Soft outer layer for the grip of hedge shears, bonded to a rigid polypropylene core. Distances in mm from the grip's front reference plane.

- The core under the layer is a tapering oval, 38 x 27.4 at 12 and 35 x 26 near its slanted rear end, at about 164.
- Raised borders of the core, 31 deep and about 42 wide, frame the palm area from about 20 to 140. The layer should finish flush with them.
- A bare band of core follows; behind it, from about 155, the rear end is to be covered too. Two channels through the core join both areas.
- The hand pulls backward with up to 300 N, in wet gloves.
- The layer must not peel or creep round the core.
- Quantity: 120,000 yearly.

A separate sleeve could turn or peel, so I mould the skin straight onto the core as a second shot. TPE of a grade that bonds to polypropylene gives a soft surface and needs no glue.

Flush with the borders, the skin is about 1.8 mm thick at the front; toward the back it grows to 2.4 mm on the two faces and about 3 mm on the outer side. That is thick enough to fill, and it ends at a full step with no thin edge to lift.

The material flows through the two channels to the rear end, so palm area and heel are one piece, locked through the core. The heel is about 4 mm thick at the end face. On the inner side it swells to about 26.5 mm from the tube's axis, against 20.5 mm along the shaft, so a pulling hand meets a shoulder.

Fourteen grooves on each face, 1 mm wide and 0.6 mm deep, fan across the palm area to help a wet glove hold.

CAD program (build123d, mm):

```python
"""Grip skin."""

from functools import cache
from math import radians, tan
from build123d import *

DRAFT = 1
OUTER = (31, 21)
SHAFT_ROWS = [(-20.5 + k / 16, -2 + 9.4 * k, 21.5 - k / 30, 5 + 8.9 * k, 31) for k in range(16)]
GRIP_ROWS = SHAFT_ROWS + [(-19.5, 148, 21.5, 145, 31), (-20.5, 157, 21.5, 152, 31), (-24, 165, 19.5, 158, 30.5), (-27, 171, 16, 162, 28), (-23, 174.5, 10, 165, 20)]
HEAD_ROWS = [(-20.5, -2, 24.5, 5.5, 31), (-20.5, 2.5, 26, 10, 31), (-20.5, 7, 26, 14.5, 31), (-20.4, 12, 25.5, 19, 31), (-20.4, 17, 23, 23.5, 31), (-20.3, 21.5, 21.5, 27.5, 31)]  # flares into a finger guard
CORE_ROWS = [(-18.7, 12, 19.5, 12, 27.4), (-17.5, 168.5, 17.5, 159, 26)]  # under the skin
SKIN_LINE = [(-30, 11), (8.5, 45.5), (30, 25), (30, 139.5), (10, 141.5), (-5.5, 140.5), (6, 125.5), (-10, 128.5), (-30, 132)]
HEEL_LINE = [(-30, 158), (10, 151), (10.5, 180), (-30, 180)]
BORDER_W, BORDER_H = 3, 0.6
FANS = [((-23, 39, 5.5), (1, 43.5, 2.5), 4), ((24, 48, 9.5), (-10, 65, 4), 5), ((-23, 85, 7.5), (13, 98, 2.5), 5)]  # x, y, step at the edge and the root; count
GROOVE_W = 1
FEED_AT, FEED = (2.5, 12.8), ((138, (4, 1.4)), (175, (6, 2.2)))  # channels that lead the skin under the band to the heel
ACROSS = Plane((0, 0, 0), x_dir=(1, 0, 0), z_dir=(0, 1, 0))


def grown(size, by):
    return size[0] + 2 * by, size[1] + 2 * by


def grip_loft(rows, inset=0):
    with BuildPart() as body:
        for x0, y0, x1, y1, depth in rows:
            span = Vector(x1 - x0, y1 - y0)
            with BuildSketch(Plane(((x0 + x1) / 2, (y0 + y1) / 2), x_dir=span, z_dir=(-span.Y, span.X))):
                SlotOverall(*grown((span.length, depth), -inset))
        loft()
    return body.part


def patch(line, grow=0, corner=0.8, draft=DRAFT):
    """All that lies in front of and behind an outline on the grip; it widens away from the middle."""
    with BuildPart() as prism:
        for z in (0, OUTER[1]):
            with BuildSketch(Plane.XY.offset(z)):
                Polygon(*line, align=None)
                offset(amount=grow + (z - OUTER[1] / 2 - 1) * tan(radians(draft)), kind=Kind.INTERSECTION)
                fillet(vertices(), corner)
        loft()
        mirror(about=Plane.XY)
    return prism.part


def feed_channels():
    with BuildPart() as channels:
        for y, size in FEED:
            with BuildSketch(ACROSS.offset(y)), Locations(FEED_AT):
                RectangleRounded(*size, 0.4)
        loft()
        mirror(about=Plane.XY)
    return channels.part


@cache
def grip_outside():
    with BuildPart() as grip:
        add(grip_loft(HEAD_ROWS + GRIP_ROWS[3:4], BORDER_H))
        fillet(faces().filter_by(GeomType.PLANE).sort_by(Axis.Y)[0].edges(), 1.8)
        add(grip_loft(GRIP_ROWS[3:], BORDER_H))
        add(grip_loft(GRIP_ROWS) & patch(SKIN_LINE, BORDER_W, draft=-DRAFT))
    return grip.part


def grip_grooves():
    with BuildPart() as grooves:
        with BuildSketch():
            for (x0, y0, step0), (x1, y1, step1), count in FANS:
                for k in range(count):
                    SlotArc(Edge.make_line((x0, y0 + k * step0), (x1, y1 + k * step1)), GROOVE_W)
        extrude(amount=OUTER[0], both=True)
        add(grip_loft(GRIP_ROWS, BORDER_H), mode=Mode.SUBTRACT)
    return grooves.part


@cache
def make_grip_skin():
    with BuildPart() as skin:
        add(grip_outside() & (patch(SKIN_LINE) + patch(HEEL_LINE, corner=4) + feed_channels()))
        add([grip_loft(CORE_ROWS) - feed_channels(), grip_grooves()], mode=Mode.SUBTRACT)
    return skin.part


result = make_grip_skin()
```
